This pawl locks the chain of a hand-held chain wrench: the chain may be pulled in, but must not run back. Origin: the pawl's pin; x towards the handle, y towards the chain loop; mm.

- Pin: 5 mm slotted spring pin between cheeks 24 apart.
- Closed, it rests on the jaw's round root, radius 6.5, centred at (-2.5, 13.5).
- Two fixed seats on the head start at (12.5, 12.2), corners R0.8, and fall at 20° towards +x. The pawl must trap a roller under each.
- Rollers: 6.35 diameter, 5.72 between plates, in two strands 10.24 apart.
- Load: 4.5 kN, shared by both rollers. It must hold the pawl shut.
- A torsion spring sits round the pin at mid-width, its coil 4.7 long, with one leg on the pawl 4 from the pin's axis.
- A finger opens it from the -x side. It must swing at least 30°.
- 20,000 a year, in oil.

Narrow teeth, a deep gap and rounded flanks in one small piece suit investment casting. Only the pin's bore is drilled. The steel is 42CrMo4, hardened for the roller contact and chromed.

Each strand gets one tooth, 4.4 mm wide, 0.66 mm clear of the plates. With the fixed seat it leaves a throat of 4.4 mm, too narrow for the roller. The tooth's face leans past centre: the roller's push passes about 2.7 mm from the pin on the closing side, so load draws the pawl in. A flat behind each tooth then lands on the jaw's root and takes that closing moment, and the spring carries none of it.

The body is 23.6 mm wide, 0.2 mm from each cheek. Between its two knuckles a 5.84 mm gap takes the coil, and the gap's floor supports the leg. The bore is 5.4 mm, since the slotted pin opens between the cheeks. A heel on the -x side gives the finger something to press.

The model, in CadQuery:

```python
"""Pawl."""

import math

import cadquery as cq

STRAND = 10.24
PIVOT_PLAY = 0.4  # a spring pin opens again between the cheeks
PASSAGE_W = 24
PAWL_PIN_D = 5
PAWL_AT = (2.5, -13.5)
TOOTH_W = 4.4  # 0.66 clear of each inner plate of a 06B-2 chain
ROOT_R = 6.5
PAWL_W = PASSAGE_W - 0.4
KNUCKLE_R = 5.5
CAST_R = 0.5
PAWL_BODY = [(10, 0), (4.5, 4), (0, 5), (-8, 2)]  # nose, brow, crown, heel
TOOTH, TOOTH_R = [(10.5, -3), (12.6, 3), (10, 9.8)], 2.5  # foot, chin, tip; the face is past centre, so that load draws the pawl in
REST_ANGLE, REST_L = 40, 8.5  # the flat behind each tooth that lies on the jaw's root
SPRING_GAP, WEB_AT, WEB_ANGLE = STRAND - TOOTH_W, 4, 26  # the floor that the spring bears on


def polar(radius, angle):
    return cq.Vector(radius * math.cos(math.radians(angle)), radius * math.sin(math.radians(angle)), 0)


def pawl_gap():
    """The room for the spring between the knuckles."""
    return (
        cq.Workplane("XY")
        .box(20, 30, SPRING_GAP)
        .edges("|Y")
        .fillet(CAST_R)
        .translate((WEB_AT - 10, 0, 0))
        .rotate((0, 0, 0), (0, 0, 1), WEB_ANGLE)
    )


def pawl_casting():
    back, belly = polar(KNUCKLE_R, -100), polar(KNUCKLE_R, -45)
    rest = polar(cq.Vector(*PAWL_AT).dot(polar(1, REST_ANGLE - 90)) - ROOT_R, REST_ANGLE + 90)
    nose, brow, crown, heel = PAWL_BODY
    body = (
        cq.Workplane("XY")
        .workplane(offset=-PAWL_W / 2)
        .moveTo(belly.x, belly.y)
        .threePointArc(polar(KNUCKLE_R, -72.5), back)
        .tangentArcPoint(heel, relative=False)
        .lineTo(*crown)
        .lineTo(*brow)
        .lineTo(*nose)
        .close()
        .extrude(PAWL_W)
        .edges("|Z")
        .filter(lambda e: e.Center().y > -1)  # nose, brow, crown and heel
        .fillet(1)
        .faces("|Z")
        .edges()
        .fillet(CAST_R)
    )
    tooth = (
        cq.Workplane("XY")
        .workplane(offset=SPRING_GAP / 2)
        .polyline(
            [
                (0, TOOTH[0][1]),
                *TOOTH,
                (rest + polar(REST_L, REST_ANGLE)).toTuple()[:2],
                (rest - polar(2, REST_ANGLE)).toTuple()[:2],
            ]
        )
        .close()
        .extrude(TOOTH_W)
        .edges("|Z")
        .filter(lambda e: e.Center().x > 1)
        .fillet(TOOTH_R)
    )
    solid = body.val()

    def at_root(edge):
        """Whether the edge is one where a tooth meets the body."""
        centre = edge.Center()
        return 2 < abs(centre.z) < 8 and solid.isInside(centre, 1e-3)

    return (
        body.union(tooth)
        .union(tooth.mirror("XY"))
        .edges()
        .filter(at_root)
        .fillet(CAST_R)
        .cut(pawl_gap())
    )


pivot = (
    cq.Workplane("XY")
    .workplane(offset=-PASSAGE_W / 2)
    .circle((PAWL_PIN_D + PIVOT_PLAY) / 2)
    .extrude(PASSAGE_W)
)

result = pawl_casting().cut(pivot)
```
